Background: a two-blade folding propeller. Each blade turns on an upright pin that is pressed into the hub below. The pins need support above the blades too, or they would bend outward.

Requirements:
- Two pins, 11.97 mm in diameter, 84 mm apart.
- Under the part, round each pin, lies a 38 mm plastic washer that takes the blade's flapping and must be backed over its whole face.
- On top, each pin has a 22 mm steel washer and a nut, which press the part down. The pins' shoulders end 4.5 mm above its underside.
- Each blade pulls outward with 6.7 kN at 2,600 rpm; about half of that reaches this part.
- It spins, so it must be light and balanced.
- It comes off whenever a blade is changed, in rain or dust; 800 a year.

The two blades pull in opposite directions, so the cover is a tie bar between the pins. It is milled from 7075 plate, 5 mm thick, which stands 0.5 mm above the pins' shoulders and lets the nuts press on it.

Each end is a 40 mm disc and backs the 38 mm washer fully. Between the discs the bar narrows to 22 mm with 12 mm fillets, since no washer needs support there. A shallow slot, 46 by 7 mm and 2 mm deep, is cut in the top. That leaves 96 mm² at the waist, where 3.35 kN makes 35 MPa, far below what 7075 bears.

The two holes are reamed to 12 mm. They fit the pins closely enough to share the load and still let the cover lift off by hand. The shape is the same about both centre lines, so it is balanced as made.

The model, in build123d:

```python
"""Hub cover."""

from typing import NamedTuple
from build123d import *

PIVOT_X = 42
HUB_END_R = 20
HUB_COVER_T = 5
BLADE_PIN_D = 12
LOW = (Align.CENTER, Align.CENTER, Align.MIN)
DOWN = (0, 0, -1)
BOTH = (-1, 1)


class Bore(NamedTuple):
    """A hole: its mouth, direction, size and depth; its thread, countersink, or reamed wall."""

    at: tuple
    along: tuple
    d: float
    depth: float
    tap: int = 0
    tap_depth: float = 0
    sink: float = 0
    ream: bool = False
    through: bool = True


def drill(bores):
    """Cuts the holes into the part that is being built."""
    for b in bores:
        with Locations(Plane(b.at, z_dir=b.along)):
            if b.depth > b.tap_depth:
                Cylinder(b.d / 2, b.depth, align=LOW, mode=Mode.SUBTRACT)
            if b.tap:
                Cylinder(b.tap / 2, b.tap_depth, align=LOW, mode=Mode.SUBTRACT)
            if b.sink:
                Cone(b.sink / 2, b.d / 2, (b.sink - b.d) / 2, align=LOW, mode=Mode.SUBTRACT)


COVER_WAIST, COVER_SLOT = 11, (46, 7, 2)
COVER_HOLES = [Bore((s * PIVOT_X, 0, HUB_COVER_T), DOWN, BLADE_PIN_D, HUB_COVER_T, ream=True) for s in BOTH]


def cover_outline():
    with BuildSketch() as flat:
        with Locations((-PIVOT_X, 0), (PIVOT_X, 0)):
            Circle(HUB_END_R)
        Rectangle(2 * PIVOT_X, 2 * COVER_WAIST)
        fillet([v for v in flat.vertices() if abs(v.X) < PIVOT_X and abs(abs(v.Y) - COVER_WAIST) < 0.01], 12)
    return flat.sketch


def cover_slot():
    with BuildSketch() as flat:
        SlotOverall(*COVER_SLOT[:2])
    return flat.sketch


with BuildPart() as cover:
    extrude(cover_outline(), amount=HUB_COVER_T)
    with BuildSketch(Plane.XY.offset(HUB_COVER_T)):
        add(cover_slot())
    extrude(amount=-COVER_SLOT[2], mode=Mode.SUBTRACT)
    drill(COVER_HOLES)

result = cover.part
```
